A model jet's fuselage needs its rear end closed, and the same piece supports most of the centre fin. Take the front joint, the centreline and the chord plane as datum.

- Joint to the fuselage: 41 mm wide, 14.5 mm above and 11 mm below the chord plane. Two 1.75 x 18 mm pins, half in each piece, at ±9 mm on the chord plane.
- Fin root: 100 mm chord, 5.5 mm thick, with a straight foot 3 mm high. Its nose is 14 mm ahead of the joint and 14 mm up; the root slopes down toward the rear at 7.5°.
- Side load on the fin at 35 m/s: about 4 N, 36 mm above its root.
- The joint lies about 280 mm behind the aircraft's balance point, so mass here must be balanced in the nose.
- Outdoor use in dry weather, up to 35 °C.
- Yearly need: 100.

Mass this far aft is expensive, so the cone is a PLA shell with a 0.4 mm skin. It prints standing on its front bulkhead, which is 0.8 mm thick and gives a broad glue face. An 11 mm hole opens the bulkhead in the middle.

The fin's 4 N acts 36 mm above its root, a moment of about 144 N·mm. Skin alone would hold the fin on a thin edge. I therefore form a recess that follows the fin section with 0.1 mm of glue gap all round, backed by a 0.6 mm wall and a 0.8 mm floor. The recess runs out through the joint, because the fin's nose stands on the piece ahead.

Each pin has a boss 3.8 mm across with a pointed end. The body tapers over 89 mm, and its last 20 mm are solid.

The model, in FreeCAD:

```python
"""Tail cone. X to the right, Y to the nose, Z up from the chord plane; the front joint lies at y = -16."""

import math
import FreeCAD as App
import Part
from FreeCAD import Vector

EDGE = 0.4  # half the thickness of leading and trailing edges
LINES = [  # y, half span, crown, keel, half width of the spine
    (-105, 280, 1.5, 1.2, 2),
    (-80, 280, 6, 4, 10),
    (-50, 280, 10.5, 7.5, 17),
    (-16, 280, 14.5, 11, 23),
    (10, 280, 17, 13, 25),
]
Y_END = LINES[0][0]
TAIL_CHINE = 0.9  # share of the spine's width that runs on as the tail cone
Y_TAIL = -16
SKIN = 0.4
FRAME = 0.8
X_KEEL_TAIL = 9
GLUE = 0.1
PIN_SOCKET = 2.0
PIN_LONG = 18
BOSS_D = 3.8
CENTRE_FIN, FIN_TILT, CENTRE_FIN_ROOT = (100, 5.5), 7.5, (-2, 14)  # chord and thickness, tilt, y and z of the root


def fair(rows, y):
    """The columns of a table at y, on curves that pass through its rows and never overshoot them."""
    k = max(i for i in range(len(rows) - 1) if rows[i][0] <= y)
    step = rows[k + 1][0] - rows[k][0]
    t = (y - rows[k][0]) / step

    def slope(i, c):
        p, q = ((rows[j + 1][c] - rows[j][c]) / (rows[j + 1][0] - rows[j][0]) for j in (max(i - 1, 0), min(i, len(rows) - 2)))
        return 2 * p * q / (p + q) if p * q > 0 else 0

    return [(1 + 2 * t) * (1 - t) ** 2 * rows[k][c] + t * t * (3 - 2 * t) * rows[k + 1][c] + step * t * (1 - t) * ((1 - t) * slope(k, c) - t * slope(k + 1, c)) for c in range(1, len(rows[0]))]


def height(x, y, side=1):
    """How far the upper (1) or lower (-1) skin stands from the chord plane."""
    span, crown, keel, spine = fair(LINES, y)
    return EDGE + ((crown if side > 0 else keel) - EDGE) * max(1 - abs(x / spine) ** 3, 0) ** 2


def inner_height(x, y, side, wall):
    return height(x, y, side) - wall * math.hypot(1, (height(x + 0.05, y, side) - height(x - 0.05, y, side)) / 0.1)


def spline(points):
    curve = Part.BSplineCurve()
    curve.interpolate(Points=points, Parameters=[float(k) for k in range(len(points))])
    return curve.toShape()


def outline(first, second):
    """A closed wire of two splines, joined by lines at their ends."""
    return Part.Wire([
        spline(first),
        Part.LineSegment(first[-1], second[-1]).toShape(),
        spline(second[::-1]),
        Part.LineSegment(second[0], first[0]).toShape(),
    ])


def section(y, wall=0.0):
    """The outline across the tail cone at y, or that of the room behind a wall."""
    span, crown, keel, spine = fair(LINES, y)
    x1, count = TAIL_CHINE * spine, 8
    if wall:
        x1 -= wall
        while inner_height(x1, y, -1, wall) < 0.4:
            x1 -= 0.02
    last = math.asin(x1 / span)
    across = [span * math.sin(last * k / count) for k in range(-count, count + 1)]
    top, bottom = ([Vector(x, y, side * inner_height(x, y, side, wall)) for x in across] for side in (1, -1))
    return outline(top, bottom)


def hull(y0, y1, wall=0.0):
    """The tail cone from y0 to y1 as one solid, or the room inside it."""
    count = max(round((y1 - y0) / 15), 1)
    sections = [section(y0 + (y1 - y0) * k / count, wall) for k in range(count + 1)]
    return Part.makeLoft(sections, True, False, False, 8)


def rod(d, at, along, length):
    return Part.makeCylinder(d / 2, length, at, along)


def boss(at, along, depth):
    """Stock round a pin's socket, pointed at its inner end."""
    point = Part.makeCone(BOSS_D / 2, 0.1, BOSS_D, at + along * (depth + 0.6), along)
    return rod(BOSS_D, at, along, depth + 0.6).fuse(point)


def socket(at, along, depth, d=PIN_SOCKET):
    return rod(d, at, along, depth + 0.2)


def aerofoil(chord, thick, z=0.0, grow=0.0):
    """A symmetric fin section with its nose at y = 0; grow gives the recess round it."""
    steps = [(k / 10) ** 2 for k in range(11)]
    half = lambda s: EDGE + (thick - 2 * EDGE) * 5 * (0.2969 * s**0.5 - 0.126 * s - 0.3516 * s**2 + 0.2843 * s**3 - 0.1036 * s**4) + grow
    right, left = ([Vector(side * half(s), grow - s * (chord + 2 * grow), z) for s in steps] for side in (1, -1))
    return outline(right, left)


def fin_recess(sizes, grow, floor=0.0):
    chord, thick = sizes
    recess = Part.Face(aerofoil(chord, thick, floor, grow)).extrude(Vector(0, 0, 12))
    return recess.transformed(CENTRE_FIN_PLACE.toMatrix())


CENTRE_FIN_PLACE = App.Placement(Vector(0, *CENTRE_FIN_ROOT), App.Rotation(Vector(1, 0, 0), FIN_TILT))
ASTERN = Vector(0, -1, 0)

pins = [Vector(side * X_KEEL_TAIL, Y_TAIL, 0) for side in (1, -1)]

inside = hull(Y_END + 20, Y_TAIL - FRAME, SKIN)
inside = inside.cut(fin_recess(CENTRE_FIN, GLUE + 0.6, -0.8))
for at in pins:
    inside = inside.cut(boss(at, ASTERN, PIN_LONG / 2))

tail = hull(Y_END, Y_TAIL)
tail = tail.cut(inside)
tail = tail.cut(fin_recess(CENTRE_FIN, GLUE))
tail = tail.cut(rod(11, Vector(0, Y_TAIL, 0), ASTERN, 2))
for at in pins:
    tail = tail.cut(socket(at, ASTERN, PIN_LONG / 2))

result = tail
Part.show(result)
```
